Design the fixed end of an inflatable row in a haptic glove's palm. Four hollow rubber fins swell against each other over the index knuckle, and the last one needs something rigid to push on. Datum: the rear end of the rubber piece, at the underside of its cloth sole. The rubber's base is 12.5 mm wide and 2.1 high. Its last fin is 13.6 mm wide, stands 0.7 mm in front of the datum at rest, and pushes rearward with up to 7.5 N at a height of 6.2 mm. The sole is 0.5 mm thick and 18 wide, and runs on 10 mm behind the datum, under your piece. A cloth cover lies on top at 2.1 mm. What stands up passes through an oval opening 11 mm wide and 5.2 long. On one side the cover is notched for an air line, from 5.0 mm off the middle line out to its edge, and the notch runs past the whole length of the opening. The piece lives against a flexing, sweaty palm, and we build 20 gloves a year.

I make the anchor as a short foot with a solid fin on it, in one piece of sintered PA12. At 20 a year a print needs no mould, and nylon is stiff enough for the fin to stand still while rubber pushes on it.

The fin copies its neighbour's width of 13.6 mm, so the faces meet squarely. It is 5.6 mm thick at the belly and stands 0.9 mm from the rubber at rest. Its neck narrows to 10.8 × 5.0 mm to fit the cover's opening. The fin itself is 2.6 mm wider than the opening, and nylon can't be pinched as rubber can. But the opening reaches 5.5 mm from the middle line and the notch begins at 5.0, so they meet in a mouth 2.2 mm wide. The cloth's free edges bend aside there, and the cover is laid round the neck from that side, uncut, and glued down on the foot. The push bends the neck with 7.5 × 4.1 = 31 N mm, which is only about 1.2 MPa.

The foot is 11 mm long, and as wide and as high as the rubber's base, so the cover lies level across both. Its underside is recessed by 0.5 mm for the sole. The last millimetre stays full depth and closes off the sole's end. The rear corners are rounded to 3 mm, because they lie against the palm.

The model, in CadQuery:

```python
"""Index anchor. The origin is the middle of the rubber row, 12 in front of the datum and level with it; X points toward the fingertip, Z away from the palm."""

import cadquery as cq

FILM = 0.5  # coated cloth, stretch sensors, seam tape and membranes
FLANGE_W = 12.5
FLANGE_TOP = 2.1
SOLE_W = 18
NECK_L = 10.8
STOP_WAIST = 0.6
FIN_ROWS = ((5, 13.6, 1), (7.6, 13.2, 0.88), (9.5, 10, 0.64), (10.3, 4.4, 0.25))  # height, length, share of the belly's thickness
FAT = 5.6
ROW_START, ROW_END = -24, 0
INDEX_ANCHOR = -35
ANCHOR_FIN, SOLE_START = -27, -34


def stop_fin(belly):
    """A straight neck under a loft of ellipses (height, size along the row, size across it)."""
    neck = belly - STOP_WAIST
    neck_top = FLANGE_TOP + 2 * FILM
    levels = [(neck_top, neck, NECK_L)] + [(z, belly * share, length) for z, length, share in FIN_ROWS]
    rings = [
        cq.Wire.makeEllipse(w / 2, t / 2, cq.Vector(0, 0, z), cq.Vector(0, 0, 1), cq.Vector(0, 1, 0))
        for z, t, w in levels
    ]
    return (
        cq.Workplane("XY", origin=(0, 0, FLANGE_TOP - FILM))
        .ellipse(neck / 2, NECK_L / 2)
        .extrude(neck_top - (FLANGE_TOP - FILM))
        .union(cq.Workplane(obj=cq.Solid.makeLoft(rings)))
    )


flange = (
    cq.Workplane("XY", origin=(INDEX_ANCHOR, 0, 0))
    .box(ROW_START - INDEX_ANCHOR, FLANGE_W, FLANGE_TOP, centered=(False, True, False))
    .edges("|Z and <X")
    .fillet(3)
)

# A knuckle's sole runs on under its anchor
sole = cq.Workplane("XY", origin=(SOLE_START, 0, 0)).box(
    ROW_END - SOLE_START, SOLE_W, FILM, centered=(False, True, False)
)

piece = flange.union(stop_fin(FAT).translate((ANCHOR_FIN, 0, 0))).cut(sole)

# A row's pieces have their origin on the track, in the row's middle.
result = piece.translate((-(ROW_START + ROW_END) / 2, 0, 0))
```
